This upper housing closes a steering servo's gear room and hangs the servo on its chassis. Heights count from its joint with the 40.5 x 20.2 mm body, x from the output axis, 9 mm inside the near end. Grommets with 4.5 mm necks sit on a 48.4 x 10 mm pattern centred at x = 11.25. It locates a deck of 38.3 x 18.0 x 1.2 mm by slots, 3.02 wide and down to 0.2 at x = 5.55, y = ±7.8, and 1.62 wide at the far end. Screws of 1.6 mm enter at those side slots, and 2 mm ones on a 35.6 x 15.3 mm pattern, also centred at x = 11.25. A 10 x 2.5 mm bearing (203 N) has its underside at 9.6; 3.6 mm bushes enter at 9.8, x = 10.8 and 19.8. Wheels of up to 15.4 mm turn on the bushes' axes, up to 9.35. A 15.6 mm wheel turns on the output axis at 4.1 to 7.1. Its 2 mm pin, at radius 5.8 and up to 9.4, must stop 90 degrees either side of the near end under 203 N. The output's 5.9 mm spline comes out through the top, and a 0.15 mm label lies sunk over the bushes. Horns need everything above 13.6 clear. Yearly need: 100,000.

So many seats in one piece, 100,000 times a year, call for an injection moulding; PA6-GF30 is stiff enough for the bearing load. Walls and roof are about 1 mm, with 0.6 degrees of draft, and the mould parts under the ears. The outside below them, the seats and the stop lugs are straight, but only about 3 mm deep at most.

The top rises only where something needs height. A 0.7 mm pad leaves 0.75 mm over the bush pockets, which end at 11.2. Two round steps up to 13.3 hold the shoulder over the bearing.

Bosses for the six screws stand in the gear room. Two of them run on downwards as 3 mm dowels, and with a 1.6 mm key they locate the deck with 0.02 mm of play. The near end wall is hollowed for the wheel and keeps about 0.9 mm.

Each stop lug is scooped to the pin's radius, so it bears over about 1.5 x 1.85 mm: 203 / 2.8 = 73 MPa, which needs a stall test. The ears are 2.5 mm thick, ribbed, and slotted to the grommet holes.

CAD program (FreeCAD, mm):

```python
"""Gear cover. x = 0 is the middle of the body, so the output axis lies at x = -11.25; z = 0 is the joint."""

import math

import FreeCAD as App
import Part
from FreeCAD import Vector

CASE_L = 40.5
CASE_W = 20.2
CORNER_R = 2
COVER_H = 11.4
RIM = 1  # wall of the cover and rim of the body under it
ROOM_L = CASE_L - 2 * RIM
ROOM_W = CASE_W - 2 * RIM
ROOM_R = 1.6
DRAFT = 0.6
LEAD_IN = 0.3  # on seats and spigots
# gears: module, teeth, shift
MOTOR_PINION, WHEEL_1 = (0.3, 10, 0.4), (0.3, 50, -0.4)
PINION_3, OUTPUT_WHEEL = (0.4, 16, 0.5), (0.4, 38, -0.5)
WHEEL_1_T = 0.8
WHEEL_2_T = 1
WHEEL_3_T = 1.9
OUTPUT_WHEEL_T = 3
WHEEL_GAP = 0.35  # between wheels that pass over each other
WALL_GAP = 0.25  # between a wheel and a moulding or a shaft
END_PLAY = 0.1  # over the gears on a pin, and as much again under them
BUSH_D = 3.6  # over its knurl
BUSH_L = 1.2
BUSH_FLANGE_T = 0.35
BUSH_SEAT_D = BUSH_D - 0.04
BUSH_SEAT_L = BUSH_L + 2 * END_PLAY


def pitch_d(gear):
    module, teeth, shift = gear
    return module * teeth


def tip_d(gear):
    module, teeth, shift = gear
    return module * (teeth + 2 + 2 * shift)


OUTPUT_FROM_END = 9
OUTPUT_X = OUTPUT_FROM_END - CASE_L / 2
MIDDLE_X = OUTPUT_X + (pitch_d(PINION_3) + pitch_d(OUTPUT_WHEEL)) / 2
MOTOR_X = MIDDLE_X + (pitch_d(MOTOR_PINION) + pitch_d(WHEEL_1)) / 2
TRAVEL = 90  # each way from the middle, to the stops
DECK_T = 1.2
GEAR_1_Z = DECK_T + BUSH_FLANGE_T + END_PLAY / 2
WHEEL_2_Z = GEAR_1_Z + WHEEL_1_T + WHEEL_GAP
OUTPUT_WHEEL_Z = WHEEL_2_Z + WHEEL_2_T + WHEEL_GAP
WHEEL_3_Z = OUTPUT_WHEEL_Z + OUTPUT_WHEEL_T + WHEEL_GAP
GEARS_TOP_Z = WHEEL_3_Z + WHEEL_3_T
UPPER_BUSH_Z = GEARS_TOP_Z + END_PLAY + BUSH_FLANGE_T
UPPER_BEARING_Z = GEARS_TOP_Z + WALL_GAP
UPPER_BEARING = (10, 2.5, 7.1)  # MR106: diameter, width, diameter of the inner ring
MOULDED_SEAT_FIT = 0.05  # tight on the outer rings
RING_RELIEF = 0.2  # keeps a shoulder off the other ring
STOP_R = 5.8
STOP_PIN_D = 2  # ISO 8734
COVER_CORNER_R = 1.6
COVER_EDGE_R = 0.5
SOFT_EDGE_R = 0.3
EARS_L = 54
EAR_Z = 3
EAR_T = 2.5
EAR_CORNER_R = 1.4
MOUNT_PITCH = (48.4, 10)  # standard-size servo mount, for rubber grommets
MOUNT_D = 4.5
MOUNT_SLOT = 2.8
MOUNT_SLOT_R = 0.5
RIB_W = 1.1
RIB_H = 1.5
RIB_L = 5.8
RIB_R = 0.4
RIB_TIP_H = 0.2
EAR_ROOT_R = 0.5
PAD_H = 0.7
PAD_R = 8
PAD_END_R = 6.3
PAD_END_X = 9
PAD_EDGE_R = 0.45
STEPS = [(13.4, 0.7), (9.2, 0.5)]  # round the output: diameter, height
OUTPUT_HOLE_D = 6.4
LABEL_INSET = 1.2
LABEL_CUT_R = 8.3
LABEL_CORNER_R = 1.1
LABEL_T = 0.15
LABEL_PLAY = 0.2
ROOF_Z = COVER_H - RIM
BEARING_BOSS_D = 12
BUSH_BOSS_D = 6
ROOF_RIB_W = 1.2
LUG_X = (0.2, 4.8)  # the stop lugs, from the output's axis
LUG_Y = 5.3  # their inner face
LUG_Z = OUTPUT_WHEEL_Z + OUTPUT_WHEEL_T + WALL_GAP
# screws: diameter, pilot hole
CASE_SCREW = (2, 1.7)
SMALL_SCREW = (1.6, 1.35)
CASE_SCREW_PITCH = (35.6, 15.3)
CASE_BOSS_R = 2.1
DECK_SCREW_X = -5.7
DECK_SCREW_Y = 7.8
DECK_BOSS_R = 1.5
PILOT_TOP_Z = 9.6  # the bosses are cored nearly to the roof
BOSS_BLEND_R = 0.4
DOWEL_Z = 0.2  # their lower ends
DOWEL_LEAD_IN = 0.2
KEY_W = 1.6
KEY_X = 18.2
UP = Vector(0, 0, 1)


def polar(radius, angle):
    return radius * math.cos(math.radians(angle)), radius * math.sin(math.radians(angle))


def edges_at(shape, z):
    return [e for e in shape.Edges if all(abs(v.Z - z) < 1e-5 for v in e.Vertexes)]


def outline(arcs, z, inset=0):
    """A closed wire, anticlockwise, of arcs (x, y, radius, from angle, to angle) and the lines that join them."""
    runs = []
    for x, y, radius, start, end in arcs:
        r = radius - inset if end > start else radius + inset
        runs.append([Vector(x, y, z) + Vector(*polar(r, a), 0) for a in (start, (start + end) / 2, end)])
    edges = []
    for run, following in zip(runs, runs[1:] + runs[:1]):
        edges.append(Part.Arc(*run).toShape())
        if (following[0] - run[2]).Length > 1e-6:
            edges.append(Part.makeLine(run[2], following[0]))
    return Part.Wire(edges)


def prism(arcs, z, high):
    return Part.Face(outline(arcs, z)).extrude(UP * high)


def drafted(arcs, z, high):
    """A prism that has its size at z and narrows upwards."""
    inset = high * math.tan(math.radians(DRAFT))
    return Part.makeLoft([outline(arcs, z), outline(arcs, z + high, inset)], True, True)


def rounded_rectangle(length, width, r):
    x, y = length / 2 - r, width / 2 - r
    return [(x, -y, r, -90, 0), (x, y, r, 0, 90), (-x, y, r, 90, 180), (-x, -y, r, 180, 270)]


def turned(points):
    """A turned piece, from the (diameter, z) corners of its half section."""
    corners = [Vector(d / 2, 0, z) for d, z in points]
    return Part.Face(Part.makePolygon(corners + corners[:1])).revolve(Vector(0, 0, 0), UP, 360)


def pad_outline(inset):
    """Two circles and their tangents: the raised pad over the gears."""
    near, far = PAD_R - inset, PAD_END_R - inset
    angle = math.degrees(math.acos((near - far) / (PAD_END_X - OUTPUT_X)))
    return [(OUTPUT_X, 0, near, angle, 360 - angle), (PAD_END_X, 0, far, -angle, angle)]


def label_outline(play):
    left, right = pad_outline(LABEL_INSET - play)
    near, angle = left[2], left[3]
    cut_r, r = LABEL_CUT_R - play, LABEL_CORNER_R + play
    turn = angle - math.degrees(math.acos((near - r) / (cut_r + r)))  # of the rounded corners about the output
    x, y = polar(cut_r + r, turn)
    return [
        right,
        (OUTPUT_X + x, y, r, angle, 180 + turn),
        (OUTPUT_X, 0, cut_r, turn, -turn),
        (OUTPUT_X + x, -y, r, 180 - turn, 360 - angle),
    ]


def mount_outline(y):
    """A mounting hole and its slot, which opens through the end of the ear."""
    x, end, r = MOUNT_PITCH[0] / 2, EARS_L / 2 - MOUNT_SLOT_R, MOUNT_SLOT_R
    dy = MOUNT_SLOT / 2 + r
    dx = math.sqrt((MOUNT_D / 2 + r) ** 2 - dy ** 2)
    a = math.degrees(math.atan2(dy, dx))
    return [
        (end, y - dy, r, 0, 90),
        (x + dx, y - dy, r, 90, 180 - a),
        (x, y, MOUNT_D / 2, 360 - a, a),
        (x + dx, y + dy, r, 180 + a, 270),
        (end, y + dy, r, 270, 360),
    ]


def room_outline():
    """Six screw bosses and the key stand in the gear room."""
    r = BOSS_BLEND_R
    wall_x, wall_y = ROOM_L / 2 - r, ROOM_W / 2 - r
    case_x, case_y = CASE_SCREW_PITCH[0] / 2, CASE_SCREW_PITCH[1] / 2
    by_case_x, by_case_y = case_x - CASE_BOSS_R - r, case_y - CASE_BOSS_R - r
    by_deck = DECK_BOSS_R + r
    by_key = KEY_W / 2 + r
    return [
        (by_case_x, -wall_y, r, -90, 0),
        (case_x, -case_y, CASE_BOSS_R, 180, 90),
        (wall_x, -by_case_y, r, -90, 0),
        (wall_x, -by_key, r, 0, 90),
        (KEY_X, 0, KEY_W / 2, 270, 90),
        (wall_x, by_key, r, -90, 0),
        (wall_x, by_case_y, r, 0, 90),
        (case_x, case_y, CASE_BOSS_R, 270, 180),
        (by_case_x, wall_y, r, 0, 90),
        (DECK_SCREW_X + by_deck, wall_y, r, 90, 180),
        (DECK_SCREW_X, DECK_SCREW_Y, DECK_BOSS_R, 0, -180),
        (DECK_SCREW_X - by_deck, wall_y, r, 0, 90),
        (-by_case_x, wall_y, r, 90, 180),
        (-case_x, case_y, CASE_BOSS_R, 0, -90),
        (-wall_x, by_case_y, r, 90, 180),
        (-wall_x, -by_case_y, r, 180, 270),
        (-case_x, -case_y, CASE_BOSS_R, 90, 0),
        (-by_case_x, -wall_y, r, 180, 270),
        (DECK_SCREW_X - by_deck, -wall_y, r, 270, 360),
        (DECK_SCREW_X, -DECK_SCREW_Y, DECK_BOSS_R, 180, 0),
        (DECK_SCREW_X + by_deck, -wall_y, r, 180, 270),
    ]


def dowel(x, y, wide, length, angle):
    """A round-nosed dowel about (x, y) that runs into the wall at the angle."""
    r = wide / 2
    nose = Part.Arc(Vector(0, r, DOWEL_Z), Vector(-r, 0, DOWEL_Z), Vector(0, -r, DOWEL_Z)).toShape()
    sides = Part.makePolygon([Vector(0, -r, DOWEL_Z), Vector(length, -r, DOWEL_Z), Vector(length, r, DOWEL_Z), Vector(0, r, DOWEL_Z)])
    solid = Part.Face(Part.Wire([nose] + sides.Edges)).extrude(UP * (DECK_T - DOWEL_Z))
    solid = solid.makeChamfer(DOWEL_LEAD_IN, edges_at(solid, DOWEL_Z))
    return solid.rotated(Vector(0, 0, 0), UP, angle).translated(Vector(x, y, 0))


def bearing_seat(bearing, way_d, way_l):
    """The room for an outer ring from z = 0 up: lead-in, seat, a relief that clears the inner ring, and the way on through the wall."""
    bearing_d, floor, ring = bearing
    seat, relief = bearing_d - MOULDED_SEAT_FIT, (bearing_d + ring) / 2
    return turned([(0, 0), (seat + 2 * LEAD_IN, 0), (seat, LEAD_IN), (seat, floor), (relief, floor), (relief, floor + RING_RELIEF),
                   (way_d, floor + RING_RELIEF), (way_d, way_l), (0, way_l)])


def pilot_hole(screw, x, y, mouth_z, top_z):
    """A cored hole with a lead-in; it has its size half way up."""
    screw_d, pilot = screw
    taper = (top_z - mouth_z) / 2 * math.tan(math.radians(DRAFT))
    mouth = Vector(x, y, mouth_z)
    hole = Part.makeCone(pilot / 2 + taper, pilot / 2 - taper, top_z - mouth_z, mouth)
    return hole.fuse(Part.makeCone(screw_d / 2, pilot / 2, LEAD_IN, mouth))


DECK_SCREWS = [(DECK_SCREW_X, side * DECK_SCREW_Y) for side in (-1, 1)]
CASE_SCREWS = [(i * CASE_SCREW_PITCH[0] / 2, k * CASE_SCREW_PITCH[1] / 2) for i in (-1, 1) for k in (-1, 1)]
GEAR_PINS = [(MIDDLE_X, 0), (MOTOR_X, 0)]

ear = EAR_Z + EAR_T
ear_corners = rounded_rectangle(EARS_L, CASE_W, EAR_CORNER_R)
half = [ear_corners[0]] + mount_outline(-MOUNT_PITCH[1] / 2) + mount_outline(MOUNT_PITCH[1] / 2) + [ear_corners[1]]
ears = drafted(half + [(-x, -y, r, a + 180, b + 180) for x, y, r, a, b in half], EAR_Z, EAR_T)
ears = ears.makeFillet(SOFT_EDGE_R, edges_at(ears, ear))

# the blend from the end walls onto the ears
lean = (EAR_T + EAR_ROOT_R) * math.tan(math.radians(DRAFT))
wall = CASE_L / 2 - lean
foot = wall + EAR_ROOT_R
root_y = CASE_W / 2 - COVER_CORNER_R
top = ear + EAR_ROOT_R
mid = EAR_ROOT_R * math.sqrt(0.5)
root = Part.Face(Part.Wire([
    Part.makeLine(Vector(-foot, -root_y, ear - EAR_ROOT_R), Vector(foot, -root_y, ear - EAR_ROOT_R)),
    Part.makeLine(Vector(foot, -root_y, ear - EAR_ROOT_R), Vector(foot, -root_y, ear)),
    Part.Arc(Vector(foot, -root_y, ear), Vector(foot - mid, -root_y, top - mid), Vector(wall, -root_y, top)).toShape(),
    Part.makeLine(Vector(wall, -root_y, top), Vector(-wall, -root_y, top)),
    Part.Arc(Vector(-wall, -root_y, top), Vector(mid - foot, -root_y, top - mid), Vector(-foot, -root_y, ear)).toShape(),
    Part.makeLine(Vector(-foot, -root_y, ear), Vector(-foot, -root_y, ear - EAR_ROOT_R)),
])).extrude(Vector(0, 2 * root_y, 0))

# x = 0 is the end wall; the rib's foot and its back are sunk in
sunk = RIM / 2
section = [(-sunk, ear - sunk), (RIB_L, ear - sunk), (RIB_L, ear + RIB_TIP_H), (-sunk, ear + RIB_H * (1 + sunk / RIB_L))]
section = [Vector(x, -RIB_W / 2, z) for x, z in section]
rib = Part.Face(Part.makePolygon(section + section[:1])).extrude(Vector(0, RIB_W, 0))
rib = rib.makeFillet(RIB_R, sorted(rib.Edges, key=lambda e: e.Length)[-2:])
rib = rib.translated(Vector(CASE_L / 2, 0, 0))

room = drafted(room_outline(), DECK_T, ROOF_Z - DECK_T)
room = room.fuse(prism(rounded_rectangle(ROOM_L, ROOM_W, ROOM_R), 0, DECK_T))  # seat of the deck
recess = tip_d(OUTPUT_WHEEL) / 2 + WALL_GAP  # for the output wheel, in the end wall
output = Vector(OUTPUT_X, 0, 0)
sector = Part.makeCone(recess + LUG_Z * math.tan(math.radians(DRAFT)), recess, LUG_Z, output, UP, 120)
room = room.fuse(sector.rotated(output, UP, 120)).removeSplitter()
for side in (-1, 1):  # stop lugs, which cradle the pin at each end of the travel
    lug = Part.makeBox(LUG_X[1] - LUG_X[0], CASE_W / 2 - LUG_Y, ROOF_Z - LUG_Z,
                       Vector(OUTPUT_X + LUG_X[0], min(side * LUG_Y, side * CASE_W / 2), LUG_Z))
    x, y = polar(STOP_R, side * (180 - TRAVEL))
    pin = Part.makeCylinder(STOP_PIN_D / 2, ROOF_Z - LUG_Z + 2, Vector(OUTPUT_X + x, y, LUG_Z - 1))
    room = room.cut(lug.cut(pin))
room = room.cut(Part.makeCylinder(BEARING_BOSS_D / 2, ROOF_Z - UPPER_BEARING_Z, Vector(OUTPUT_X, 0, UPPER_BEARING_Z)))
# bush bosses, tied to the bearing boss by a rib
bosses = Part.makeBox(MOTOR_X - OUTPUT_X, ROOF_RIB_W, ROOF_Z - UPPER_BUSH_Z, Vector(OUTPUT_X, -ROOF_RIB_W / 2, UPPER_BUSH_Z))
for x, y in GEAR_PINS:
    bosses = bosses.fuse(Part.makeCylinder(BUSH_BOSS_D / 2, ROOF_Z - UPPER_BUSH_Z, Vector(x, y, UPPER_BUSH_Z)))
room = room.cut(bosses.removeSplitter()).removeSplitter()

dowels = [dowel(x, y, 2 * DECK_BOSS_R, (CASE_W - RIM) / 2 - DECK_SCREW_Y, math.copysign(90, y)) for x, y in DECK_SCREWS]
dowels.append(dowel(KEY_X, 0, KEY_W, (CASE_L - RIM) / 2 - KEY_X, 0))

upper = drafted(rounded_rectangle(CASE_L, CASE_W, COVER_CORNER_R), EAR_Z, COVER_H - EAR_Z)
upper = upper.makeFillet(COVER_EDGE_R, edges_at(upper, COVER_H))
cover = prism(rounded_rectangle(CASE_L, CASE_W, CORNER_R), 0, EAR_Z).fuse(upper).removeSplitter()
cover = cover.fuse(ears).removeSplitter()
cover = cover.fuse(root).removeSplitter()
for angle in (0, 180):  # a rib on each ear
    cover = cover.fuse(rib.rotated(Vector(0, 0, 0), UP, angle)).removeSplitter()

z = COVER_H + PAD_H
pad = prism(pad_outline(0), COVER_H, PAD_H)
pad = pad.makeFillet(PAD_EDGE_R, edges_at(pad, z))
pad = pad.cut(prism(label_outline(LABEL_PLAY), z - LABEL_T, LABEL_T))
cover = cover.fuse(pad).removeSplitter()
for d, high in STEPS:
    step = Part.makeCylinder(d / 2, high, Vector(OUTPUT_X, 0, z))
    z += high
    cover = cover.fuse(step.makeFillet(SOFT_EDGE_R, edges_at(step, z))).removeSplitter()

cover = cover.cut(room)
for piece in dowels:
    cover = cover.fuse(piece).removeSplitter()
seat = bearing_seat(UPPER_BEARING, OUTPUT_HOLE_D, z - UPPER_BEARING_Z)
cover = cover.cut(seat.translated(Vector(OUTPUT_X, 0, UPPER_BEARING_Z)))
for x, y in GEAR_PINS:
    cover = cover.cut(Part.makeCylinder(BUSH_SEAT_D / 2, BUSH_SEAT_L, Vector(x, y, UPPER_BUSH_Z)))
for places, screw, mouth_z in ((CASE_SCREWS, CASE_SCREW, DECK_T), (DECK_SCREWS, SMALL_SCREW, DOWEL_Z)):
    for x, y in places:
        cover = cover.cut(pilot_hole(screw, x, y, mouth_z, PILOT_TOP_Z))

result = cover.removeSplitter()
Part.show(result)
```
